Below the bowl of a spin coater, a motor shaft comes up through a level aluminium plate. Solvent that drips on this plate must not run down the shaft into the motor. Design the guard round the shaft. Heights are from the plate's top face.

- Plate: 10 mm thick, with a 32 mm bore on the shaft's axis. The motor fills the lowest 2 mm of that bore.
- Two M3 threads in the plate, 42 mm apart across the axis.
- Four motor screws lie flush in the plate, 22.5 mm from the axis; they may be covered.
- Shaft: 20 mm across, ends at 14 mm, turns at 8,000 rpm. Its two set screws, at 2 and 9 mm, stand out to a radius of 10.7 mm.
- With the guard off, a key must reach the set screws.
- The wafer chuck's hub ends 53 mm up.
- Liquids: photoresist, PGMEA, acetone, isopropanol.
- 150 a year.

What is needed is a dam round a spinning shaft. A flanged sleeve, turned from acetal, stands the solvents and comes off with two screws when the set screws have to be reached.

The neck rises 14 mm, level with the shaft's end, so liquid on the plate would have to stand that deep to flow over it. The flange has no seal, so standing liquid can still creep under it; with a plain pilot it would pass the 0.05 mm gap and drop onto the motor round its shaft. The pilot therefore takes an EPDM O-ring 28 x 2, in a groove 2.7 mm wide and 28.8 mm across at its root that starts 1.5 mm below the flange. The plate's bore squeezes the ring's 2 mm cord to 1.6 mm, which shuts the gap. The plate's designer is asked for a smooth 0.5 mm bevel on the top edge of that bore, so that it doesn't cut the ring. The neck's top is bevelled by 2 mm, which sheds drips outward and leaves a rim only 1.5 mm wide.

The bore is 23 mm. The set screws sweep 21.4 mm, so they pass with 0.8 mm to spare; a bore made to suit the 20 mm shaft alone could foul them.

A pilot, 31.9 mm across and 6 mm long, drops into the plate's 32 mm bore and keeps that clearance even. It needs this length for the O-ring, whose groove ends 4.2 mm below the flange, and it ends 2 mm above the motor.

The flange is 52 mm across and 5 mm thick, wide enough for two countersunk M3 screws outside the 30 mm neck.

The part in CadQuery (millimetres):

```python
"""Drip collar."""

import cadquery as cq

CLEAR = {3: 3.4, 4: 4.5, 5: 5.5}
SINK = 2.24  # head of an ISO 10642 screw, in diameters

PILOT_D = 32
COLLAR_D, COLLAR_T, COLLAR_NECK_D, COLLAR_H, COLLAR_BORE, COLLAR_PILOT_L = 52, 5, 30, 14, 23, 6
COLLAR_GROOVE_D, COLLAR_GROOVE_W, COLLAR_GROOVE_DOWN = 28.8, 2.7, 1.5  # for an O-ring 28 x 2
COLLAR_SCREWS = [(21, 0), (-21, 0)]


def half_section(*points):
    """The outline of a turned piece, as (radius, z)."""
    return cq.Workplane("XZ").polyline(points).close()


def countersink(body, places, z, size):
    """Seats for ISO 10642 screws."""
    return (
        body.copyWorkplane(cq.Workplane("XY", origin=(0, 0, z)))
        .pushPoints(places)
        .cskHole(CLEAR[size], SINK * size, 90)
    )


pilot, rim, neck, bore = PILOT_D / 2 - 0.05, COLLAR_D / 2, COLLAR_NECK_D / 2, COLLAR_BORE / 2
collar = half_section(
    (bore, -COLLAR_PILOT_L),
    (pilot - 0.5, -COLLAR_PILOT_L),
    (pilot, 0.5 - COLLAR_PILOT_L),
    (pilot, -COLLAR_GROOVE_DOWN - COLLAR_GROOVE_W),
    (COLLAR_GROOVE_D / 2, -COLLAR_GROOVE_DOWN - COLLAR_GROOVE_W),
    (COLLAR_GROOVE_D / 2, -COLLAR_GROOVE_DOWN),
    (pilot, -COLLAR_GROOVE_DOWN),
    (pilot, 0),
    (rim, 0),
    (rim, COLLAR_T - 0.5),
    (rim - 0.5, COLLAR_T),
    (neck, COLLAR_T),
    (neck, COLLAR_H - 2),
    (neck - 2, COLLAR_H),
    (bore, COLLAR_H),
).revolve(360, (0, 0), (0, 1))

result = countersink(collar, COLLAR_SCREWS, COLLAR_T, 3)
```
